Inside the base of a welding robot, two sleeved cable bundles of 14 and 12 mm roll in a loop as the turret turns ±170°. This part hangs from the flat underside of the turret's aluminium deck, 130 mm from the turning axis, and holds the loop's upper end. The bundles run tangentially, side by side, with their centres about 32 mm below the deck, and are fastened with cable ties. They pull with up to 20 N. Everything must stay within 144 mm of the axis, where a fixed wall begins, and no edge may chafe the sleeves. On the inner side, a 12 mm thick flange under the deck ends 115 mm from the axis, and its screws' heads reach 20 mm below the deck. The drum is closed and dry but sees some grease. 1,500 are needed a year.

The part needs a foot on the deck and a bar at bundle height, so one strip of 2 mm DC01 with a single bend does it. It is laser-cut, bent, tumbled to take the edges off for the sleeves, and zinc-plated.

The leg is 40 mm wide and hangs 40 mm down. A 24 × 5 mm slot leaves a 16 mm deep bar under it, centred 32 mm below the deck. The ties pass through the slot and round the bar, with one bundle on each side.

A pull across the sheet is the worst: at the bend, 20 N × 32 mm / 26.7 mm³ gives 24 MPa. Beside the slot only 16 mm of width is left, but the lever is 13 mm, so the stress is about the same. Both are low for mild steel.

Two M4 screws, 24 mm apart, stop the foot from turning under a sideways pull. Their heads end 4.5 mm before the bend's inner radius.

The model, in FreeCAD:

```python
"""Loop hanger, drawn upside down: the deck's underside is z = 0, and the leg rises from it. The screws are at x = 0, and the turning axis is at x = 130."""

import math
import FreeCAD as App
import Part
from FreeCAD import Vector

CLEARANCE = {3: 3.4, 4: 4.5, 5: 5.5, 6: 6.6, 8: 9, 10: 11, 12: 13.5, 16: 18}

COVER_THICK = 2  # thickness of the sheet
HANGER_BACK, HANGER_REACH, HANGER_DROP, HANGER_HALF, HANGER_BAR = 7, 10, 40, 20, 16
HANGER_BOLTS = [(0, -12), (0, 12)]


def angle_section(t, back, reach, foot):
    """Sheet that lies on z = 0 from x = -back, and is bent up at x = reach on a radius of its thickness."""
    u, v = reach - t, 2 * t  # centre of the bend
    c = math.sqrt(0.5)

    def line(x0, z0, x1, z1):
        return Part.LineSegment(Vector(x0, 0, z0), Vector(x1, 0, z1)).toShape()

    def bend(r):
        return Part.Arc(Vector(u, 0, v - r), Vector(u + r * c, 0, v - r * c), Vector(u + r, 0, v)).toShape()

    return Part.Face(Part.Wire([
        line(-back, 0, u, 0),
        bend(2 * t),
        line(reach + t, v, reach + t, foot),
        line(reach + t, foot, reach, foot),
        line(reach, foot, reach, v),
        bend(t),
        line(u, t, -back, t),
        line(-back, t, -back, 0),
    ]))


def tie_window():
    half = HANGER_HALF - 8
    corner = Vector(HANGER_REACH, -half, HANGER_DROP - HANGER_BAR - 5)
    window = Part.makeBox(COVER_THICK, 2 * half, 5, corner)
    return window.makeFillet(2, [e for e in window.Edges if e.BoundBox.YLength < 0.01 and e.BoundBox.ZLength < 0.01])


section = angle_section(COVER_THICK, HANGER_BACK, HANGER_REACH, HANGER_DROP)
section.translate(Vector(0, -HANGER_HALF, 0))
hanger = section.extrude(Vector(0, 2 * HANGER_HALF, 0))
hanger = hanger.cut(tie_window())
for x, y in HANGER_BOLTS:
    hanger = hanger.cut(Part.makeCylinder(CLEARANCE[4] / 2, COVER_THICK + 1, Vector(x, y, -0.5)))

result = hanger
Part.show(result)
```
